- Upper of two plates that join the four arms of a spraying drone; 300 a year.
- Datum: the plate's centre. Arms lie on the diagonals.
- Arm clamps sit under it at radii 135 and 208 mm. Each has M3 bolts 24 mm to either side of the diagonal and an M3 pin on it.
- Twelve posts with M3 threads stand at (±167, 0), (±167, 90), (±69, ±167) and (±84, ±44).
- On top are taped a 39 x 58 mm controller in the centre, modules of about 34 x 53 mm at x = ±72, and a 50 mm receiver at (0, -132). Leads drop in front of the controller, behind it and near the +x edge.
- Full thrust, 112 N at 690 mm on each arm, squeezes the plate along its diagonals with up to 1.6 kN.
- A cover leaves 347 mm between opposite sides and 431 mm across the corners.
- Mass matters; spray mist is about.

The load runs along the diagonals, so that is where the metal stays. I cut four windows between them, which save weight and let the leads through, and leave solid areas under the electronics.

The plate is 7075 sheet, 2 mm thick, laser-cut and anodised. 1.9 mm would save about 24 g, but is not a stock size; the extra 0.1 mm also makes the plate about 17% stiffer against buckling. A flat outline with round holes needs no tooling. The narrowest diagonal band is about 67 mm wide, so 1.6 kN gives 1,600 / (67 x 2) = 12 MPa. Strength is ample; a thin plate in compression fails by buckling, and the inner posts hold it there.

The outline is a 344 mm square with cut corners, which stays inside the cover all round. All holes are 3.4 mm, for M3. The windows have 10 mm corner radii, so that no sharp notch lies beside the loaded bands.

CAD program (CadQuery, mm):

```python
"""Top plate."""

import cadquery as cq

PLATE_HALF = 172
PLATE_CORNER = 130.5
ROOF_T = 2  # stock sheet
CLAMP_AT = (135, 208)
CLAMP_BOLT = 24
POST_R = 167
POST_SIDE_Y = (0, 90)
POST_END_X = 69
POST_INNER = (84, 44)  # these keep the top plate from buckling under the arms' thrust
M3_CLEAR = 3.4


def octagon(half, corner):
    """A square with cut corners, anticlockwise from its +x side."""
    return [(half, corner), (corner, half), (-corner, half), (-half, corner), (-half, -corner), (-corner, -half), (corner, -half), (half, -corner)]


def rounded_polygon(points, radius, thick):
    return cq.Workplane("XY").polyline(points).close().extrude(thick).edges("|Z").fillet(radius)


DIAGONALS = [cq.Location((0, 0, 0), (0, 0, 1), 225 + 90 * k) for k in range(4)]
CORNERS = ((-1, -1), (1, -1), (1, 1), (-1, 1))
ROOT_BOLTS = [(d * cq.Location((r, s * CLAMP_BOLT, 0))).toTuple()[0] for d in DIAGONALS for r in CLAMP_AT for s in (-1, 1)]
ROOT_PINS = [(d * cq.Location((r, 0, 0))).toTuple()[0] for d in DIAGONALS for r in CLAMP_AT]  # they pass the arm's bending from tube to plates
POSTS = [(s * POST_R, y) for s in (-1, 1) for y in POST_SIDE_Y]
POSTS += [(x, s * POST_R) for s in (-1, 1) for x in (-POST_END_X, POST_END_X)]
POSTS += [(sx * POST_INNER[0], sy * POST_INNER[1]) for sx, sy in CORNERS]


def centre_plate(thick, windows):
    """What both plates share: the outline and the holes for root clamps and posts."""
    plate = rounded_polygon(octagon(PLATE_HALF, PLATE_CORNER), 6, thick)
    for window in windows:
        plate = plate.cut(window)
    return (
        plate.faces(">Z")
        .workplane(origin=(0, 0, 0))
        .pushPoints(ROOT_BOLTS + ROOT_PINS + POSTS)
        .hole(M3_CLEAR)
    )


def make_top_plate():
    front = rounded_polygon([(-24, -44), (-58, -100), (58, -100), (24, -44)], 10, ROOF_T)
    rear = rounded_polygon([(24, 44), (64, 110), (64, 150), (-64, 150), (-64, 110), (-24, 44)], 10, ROOF_T)
    side = rounded_polygon([(102, -46), (152, -84), (152, 84), (102, 46)], 10, ROOF_T)
    return centre_plate(ROOF_T, [front, rear, side, side.rotate((0, 0, 0), (0, 0, 1), 180)])


result = make_top_plate()
```
